Fixed blade rows in a vacuum pump are stacked in a bore of 190 mm. The spacer wanted here holds the lowest rows apart. Three go in each pump, so 900 a year.

Zero is the face it stands on. Above, the next blade row must lie at 9.2 mm. Each row is two loose half rings of 0.8 mm sheet, 187.2 mm in outside diameter, which the spacers must centre as well as clamp. Under the sheet is another spacer. The lowest of the three stands directly on a collar instead, with a step 187.2 mm in diameter and 2.5 mm deep. A rotor of 182 mm diameter spins inside at 24,000 rpm and can shift by 0.15 mm.

The whole stack is clamped with 40 kN. It is in high vacuum, so no gas may stay trapped between the stack and the bore. Rows are added from below upward.

Height is what this ring is for, so its two faces must be flat and parallel. Turning 6061 tube does that.

The bore is 184 mm, 1 mm clear of the rotor all round. Outside it is 189.8 mm, a loose fit in the 190 mm bore. A lip 2 mm long, bored to 187.3 mm, reaches down round both half rings and 1.2 mm over the spacer below. At the top the outside steps in to 187.2 mm for 2 mm, to take the next lip. So each ring centres the sheet and its neighbour, and the lip never touches bottom: the clamp goes through the faces.

The narrowest face runs from 184 to 187.2 mm diameter, 933 mm². Under 40 kN it sees 43 MPa, well below the 276 MPa at which 6061-T6 yields.

Four 2 mm holes through the wall let out the gas behind the stack. The shoulder under the top step has a 0.5 mm chamfer.

The model, in CadQuery:

```python
"""Lower spacer."""

import cadquery as cq

EDGE = 0.5
BARREL_BORE = 190
STAGE_HEIGHT, STAGE_GAP = 4, 6
STATOR_D = 187.2
STATOR_T = 0.8
SPACER_D, SPACER_BORE, SPACER_STEP, SPACER_LIP, SPACER_VENT = BARREL_BORE - 0.2, 184, 187.3, 2, 2
SPACER_VENT_Z = 3.5


def half_section(*corners):
    """A sketch to revolve, from (diameter, height) corners."""
    return cq.Workplane("XZ").polyline([(d / 2, z) for d, z in corners]).close()


land = STAGE_HEIGHT + STAGE_GAP - STATOR_T
shoulder = land - SPACER_LIP

piece = half_section(
    (SPACER_STEP, -SPACER_LIP),
    (SPACER_D, -SPACER_LIP),
    (SPACER_D, shoulder - EDGE),
    (SPACER_D - 2 * EDGE, shoulder),
    (STATOR_D, shoulder),
    (STATOR_D, land),
    (SPACER_BORE, land),
    (SPACER_BORE, 0),
    (SPACER_STEP, 0),
).revolve(360, (0, 0, 0), (0, 1, 0))

# each drill crosses the whole ring and makes two opposite vents
drill = (
    cq.Workplane("YZ", origin=(0, 0, SPACER_VENT_Z))
    .circle(SPACER_VENT / 2)
    .extrude(SPACER_D, both=True)
)
for angle in (45, 135):
    piece = piece.cut(drill.rotate((0, 0, 0), (0, 0, 1), angle))

result = piece
```
